- This piece covers the back of the hand in a powered glove and carries the roots of five finger actuators.
- Datum: middle of the wrist cuff; x toward the thumb, y toward the fingers.
- Actuator bases, 18 mm wide, are glued on at: little (-41, 29), ring (-20, 38), middle (0.5, 49), index (19.5, 30), thumb (31, 21).
- Little, ring and middle head 21°, 11° and 2.5° away from the thumb; index and thumb head 6.5° and 33.5° toward it.
- The thumb's actuator is rolled 45° outward. Its middle runs 13.5 mm down the slope from its base line.
- The finger cloth joins along (-45, 78), (-16.5, 82.5), (11.5, 78), (35.5, 74), (52.5, 67), (57, 60).
- The cuff is sewn on between (-26, 21) and (33, 4).
- Each actuator reacts with up to 0.21 N m.
- Worn on the skin for an hour a day; 20,000 a year.

The actuators try to lift off the hand as they curl, so this panel has to grip the hand's edges as well as lie on its back. I use 2 mm nylon-faced neoprene, which is soft on skin and takes both glue and stitches. It is cut in one piece on a steel-rule die and then shaped round the two edges of the hand.

The top follows the finger seam, the two outer actuators' lines and the cuff. On the little finger's side the cloth runs 9 mm past the actuator's middle, half its foot, then turns down on a 4 mm radius and drops another 20 mm.

On the thumb's side it folds down by 45° and runs 22.5 mm along the slope: 13.5 mm to the actuator's middle and 9 mm for half its foot. It then turns on a 10 mm radius into a 5 mm hem. Both sides reach 47 mm forward from the actuator's base, where the finger cloth takes over.

By itself the panel doesn't grip: both sides end upright and free, with nothing across the palm. It depends on a palm strap, a piece of its own, which I ask of the designer of the glove's straps: 30 mm wide, hooked onto the front of the 20 mm drop on the little finger's side and forked round the thumb. One leg is sewn to the front of the thumb's hem. The other, 18 mm wide, passes between thumb and index finger, runs back under the finger cloth and is sewn on at the finger seam, from (35.5, 74) to (52.5, 67).

The cloth behind the actuators is limp, so each of them tips up about its own base. The line from the hook to the finger seam crosses the little, ring, middle and index actuators 30, 23, 15 and 38 mm ahead of their bases. At 0.21 N m each, that is 7 + 9 + 14 + 6 = 36 N of lift, of which the hook takes 19 N. The leg on the thumb's hem, 32 mm ahead of that actuator's base, adds up to 7 N, which makes 26 N. A hook pad of 28 x 14 mm holds only about 30 N in shear, so I ask for one of 28 x 18 mm, for about 39 N. Its 18 mm fit on the 20 mm drop. How far the cloth still rises between the hand's edges has to be tried on a hand.

The part in CadQuery (millimetres):

```python
"""Hand panel. The middle of the cuff lies at (-148.5, -25, -24), and z = 0 is the outside of the cloth."""

import math
import cadquery as cq

SECTION_L = {"Short": 11, "Long": 15}
STRIP_W = 18
MOUNT_L = 7.5
BASE_L = {"Short": 10}
ACTUATORS = {  # base, sections
    "Little": ("Short", ("Long", "Short", "Short", "Short", "Short", "Long")),
    "Thumb": ("Short", ("Short", "Long", "Short", "Short", "Long")),
}
FINGERS = {  # root, heading, roll, kind
    "little": ((-189.5, 4), 21, 0, "Little"),  # upright as on a hand, so that it curls beside its neighbour
    "thumb": ((-117.5, -4), -33.5, 45, "Thumb"),
}
HAND_SECTIONS = 2  # of each actuator lie behind the knuckle
CLOTH_T = 2
FINGER_W = 27
FLANK_R, FLANK_BACK = 4, 1
SKIRTS = {"little": (4, 20), "thumb": (10, 5)}  # radius and depth, round the two edges of the hand, where the palm strap holds
SEAM = [(-165, 57.5), (-137, 53), (-113, 49), (-96, 42)]  # between this panel and the finger cloth
CUFF_AT, CUFF_HEADING = (-148.5, -25), -16
CUFF_W, CUFF_R = 76, 15
STRAP_W = 26


def polar(radius, angle):
    return cq.Vector(radius * math.cos(math.radians(angle)), radius * math.sin(math.radians(angle)))


def plan(frame, x=0, y=0):
    return (frame * cq.Location((x, y, 0))).toTuple()[0][:2]


def root_frame(name):
    root, heading, _, _ = FINGERS[name]
    return cq.Location((*root, 0), (0, 0, 1), heading)


def station(kind, section):
    """Where a section's folds begin."""
    base, sections = ACTUATORS[kind]
    return BASE_L[base] + sum(SECTION_L[size] + MOUNT_L for size in sections[:section])


def knuckle(name):
    """How far along an actuator the finger cloth begins."""
    _, _, _, kind = FINGERS[name]
    return station(kind, HAND_SECTIONS) - MOUNT_L / 2


CUFF = cq.Location((*CUFF_AT, 0), (0, 0, 1), CUFF_HEADING)


def fold_point(name, along):
    return plan(root_frame(name), 0, along)


def seam_line():
    little_edge = plan(root_frame("little"), FINGER_W / 2, knuckle("little"))
    return [little_edge, *SEAM, fold_point("thumb", knuckle("thumb"))]


def flank(name):
    """The hand panel's side under thumb or little finger, and its skirt round the edge of the hand."""
    _, _, roll, _ = FINGERS[name]
    radius, drop = SKIRTS[name]
    side, width = (1, (FINGER_W + STRIP_W) / 2) if roll else (-1, STRIP_W / 2)
    up, out = 90 - roll, 0 if side > 0 else 180  # where the slope and the skirt face
    ridge = cq.Vector(0, -FLANK_R)  # the centres of the two bends
    edge = ridge + polar(side * width, -roll) + polar(FLANK_R - radius, up)

    def filled(depth):
        """All that lies under the cloth's surface at this depth."""
        ridge_r, edge_r = FLANK_R - depth, radius - depth
        slope_end = edge + polar(edge_r, up)
        skirt_top = edge + polar(edge_r, out)
        profile = cq.Workplane("XZ", origin=(0, -FLANK_BACK, 0)).moveTo(0, -depth)
        if roll:
            profile = profile.threePointArc(ridge + polar(ridge_r, (90 + up) / 2), ridge + polar(ridge_r, up))
        return (
            profile.lineTo(slope_end.x, slope_end.y)
            .threePointArc(edge + polar(edge_r, (up + out) / 2), skirt_top)
            .lineTo(skirt_top.x, skirt_top.y - drop)
            .lineTo(0, skirt_top.y - drop)
            .close()
            .extrude(-(FLANK_BACK + knuckle(name)))
        )

    cloth = filled(0).cut(filled(CLOTH_T))
    return cq.Workplane(obj=cloth.val().moved(root_frame(name)))


wrist = [plan(CUFF, s * (CUFF_W - CUFF_R) / 2, STRAP_W / 2) for s in (1, -1)]
outline = [
    *seam_line(),
    fold_point("thumb", -FLANK_BACK),
    *wrist,
    fold_point("little", -FLANK_BACK),
    fold_point("little", knuckle("little")),
]

result = (
    cq.Workplane("XY")
    .polyline(outline)
    .close()
    .extrude(-CLOTH_T)
    .union(flank("little"))
    .union(flank("thumb"))
)
```
